An indoor robot's white body wall needs its upper rear section. Measure from the floor under the axle: x rearward, y from the centreline, z up.

1. Outer face: x = 230 - 7(y/188)² - (z - 142)²/860.
2. It fills the wall between side panels that meet it at y = ±190, a panel below with its top at z = 136.6, and a cover above with its edge at z = 220.5. Seams are 0.4.
3. The cover's lip hangs inside down to z = 216.5, 3.4 behind the outer face.
4. A deck, top at z = 195, has M4 threads at x = 205, y = ±75 and ±150.
5. A metal bracket stands inside, face at x = 201.5, up to z = 150.
6. It takes a 100 N push by hand anywhere.
7. No screws may show. It goes on from the rear before the cover.
8. Quantity: 1,000 a year.

A white, curved, screwless wall with inside fixings suits injection-moulded ABS. The wall is 3 mm thick, which leaves 0.4 mm to the cover's lip.

Four tabs rest on the deck and take the M4 screws from above, before the cover hides them. Each is 22 mm wide and about 2.2 mm thick, with a gusset along either side to stiffen its root. Their slots are open at the front, so the band can slide forward to its seams before the screws are tightened.

The tabs hold the band at z = 195, but its lower edge hangs 58 mm below them and would give under a hand. Three ribs, at y = 0 and ±150 and z = 140 to 149, reach the bracket's face there. If one rib takes the whole 100 N, it sees 100 / (1.6 x 9) = 7 MPa. Tabs and ribs taper away from the wall, so the part draws off rearward.

The model, in FreeCAD:

```python
"""Rear band."""

import math

import FreeCAD as App
import Part
from FreeCAD import Vector

FAR = 300
CLEAR = {3: 3.4, 3.5: 3.9, 4: 4.5, 5: 5.5, 6: 6.6, 8: 8.4, 10: 10.5}
CORNER_X, CORNER_Y, CORNER_R, CROWN = 153, 188, 70, 7
WAIST_Z, BARREL_R = 142, 430
WALL = 3
SEAM = 0.4
COVER_Z = 220.5
SEAM_Y = 190
TAIL_Z = 137
TAB_W = 22
TAB_T = 2.2
TAB_REACH = 8
BAND_TABS = (-150, -75, 75, 150)
BAND_TAB_X = 205
RIB_T, BAND_RIBS, BAND_RIB_Z = 1.6, (-150, 0, 150), (140, 149)  # ribs that bear on the rear bracket
DECK_Z = 191
DECK_T = 4
DECK_TOP = DECK_Z + DECK_T
REAR_WEB_X = 201.5


def sin(angle):
    return math.sin(math.radians(angle))


def cos(angle):
    return math.cos(math.radians(angle))


def tuck(z):
    """How far the barrel lies inside its waist at height z."""
    return (z - WAIST_Z) ** 2 / (2 * BARREL_R)


def plan(grow=0.0, corner=(CORNER_X, CORNER_Y, CORNER_R)):
    """The outline from above: four crowned sides and four round corners, grown all round."""
    x, y, r = corner[0], corner[1], corner[2] + grow
    end, side = (2 * math.degrees(math.atan(CROWN / half)) for half in (y, x))
    signs = ((1, 1), (-1, 1), (-1, -1), (1, -1))
    a = [Vector(i * (x + r * cos(end)), j * (y + r * sin(end)), 0) for i, j in signs]
    b = [Vector(i * (x + r * sin(side)), j * (y + r * cos(side)), 0) for i, j in signs]
    m = [Vector(i * (x + r * cos(45)), j * (y + r * sin(45)), 0) for i, j in signs]
    arcs = [
        Part.Arc(a[3], Vector(x + r + CROWN, 0, 0), a[0]),
        Part.Arc(a[0], m[0], b[0]),
        Part.Arc(b[0], Vector(0, y + r + CROWN, 0), b[1]),
        Part.Arc(b[1], m[1], a[1]),
        Part.Arc(a[1], Vector(-x - r - CROWN, 0, 0), a[2]),
        Part.Arc(a[2], m[2], b[2]),
        Part.Arc(b[2], Vector(0, -y - r - CROWN, 0), b[3]),
        Part.Arc(b[3], m[3], a[3]),
    ]
    return Part.Wire([arc.toShape() for arc in arcs])


def tiers(*rows, ruled=True):
    """A solid lofted through the outline at rows of (grow, z)."""
    return Part.makeLoft([plan(grow).translated(Vector(0, 0, z)) for grow, z in rows], True, ruled, False, 8)


def skin(depth=0.0):
    """The barrel of the body, or a surface at that depth under it."""
    return tiers(*((-depth - tuck(z), z) for z in (WAIST_Z - 120, WAIST_Z, WAIST_Z + 120)), ruled=False)


def block(x=(-FAR, FAR), y=(-FAR, FAR), z=(0, FAR)):
    """The room between these limits."""
    return Part.makeBox(x[1] - x[0], y[1] - y[0], z[1] - z[0], Vector(x[0], y[0], z[0]))


def tab():
    """A drafted, slotted tab with two gussets. It lies on the deck, with its screw at the origin and the wall toward +x."""
    sections = []
    for x, grow, height in ((-TAB_REACH, 0, TAB_T + 0.3), (30, 0.4, 14)):
        half = [(TAB_W / 2 + grow, 0.22 - grow), (TAB_W / 2 + grow, height), (TAB_W / 2 - 1.4 - grow, height), (TAB_W / 2 - 1.4 - grow, TAB_T + grow)]
        points = [Vector(x, y, z) for y, z in half] + [Vector(x, -y, z) for y, z in reversed(half)]
        sections.append(Part.makePolygon(points + points[:1]))
    body = Part.makeLoft(sections, True, True)

    r = CLEAR[4] / 2
    top, bottom = Vector(0, r, 0), Vector(0, -r, 0)
    far_top, far_bottom = Vector(-2 * TAB_REACH, r + 0.3, 0), Vector(-2 * TAB_REACH, -r - 0.3, 0)
    slot = Part.Wire([
        Part.Arc(bottom, Vector(r, 0, 0), top).toShape(),
        Part.LineSegment(top, far_top).toShape(),
        Part.LineSegment(far_top, far_bottom).toShape(),
        Part.LineSegment(far_bottom, bottom).toShape(),
    ])
    return body.cut(Part.Face(slot).extrude(Vector(0, 0, 5)))


def rib(y, z, bracket=REAR_WEB_X):
    """A drafted rib from an end wall to the face of its bracket, which takes a push on the wall."""
    sections = []
    for x, grow in ((bracket, 0), (bracket + math.copysign(30, bracket), 0.6)):
        y0, y1 = y - (RIB_T + grow) / 2, y + (RIB_T + grow) / 2
        z0, z1 = z[0] - grow / 2, z[1] + grow / 2
        sections.append(Part.makePolygon([Vector(x, y0, z0), Vector(x, y1, z0), Vector(x, y1, z1), Vector(x, y0, z1), Vector(x, y0, z0)]))
    return Part.makeLoft(sections, True, True)


band = block((0, FAR), (SEAM / 2 - SEAM_Y, SEAM_Y - SEAM / 2), (TAIL_Z, COVER_Z - SEAM))
band = band.common(skin()).cut(skin(WALL))

fittings = [tab().translated(Vector(BAND_TAB_X, y, DECK_TOP)) for y in BAND_TABS]
fittings += [rib(y, BAND_RIB_Z) for y in BAND_RIBS]
middle = skin(WALL / 2)
band = band.fuse([fitting.common(middle) for fitting in fittings]).removeSplitter()

result = band
Part.show(result)
```
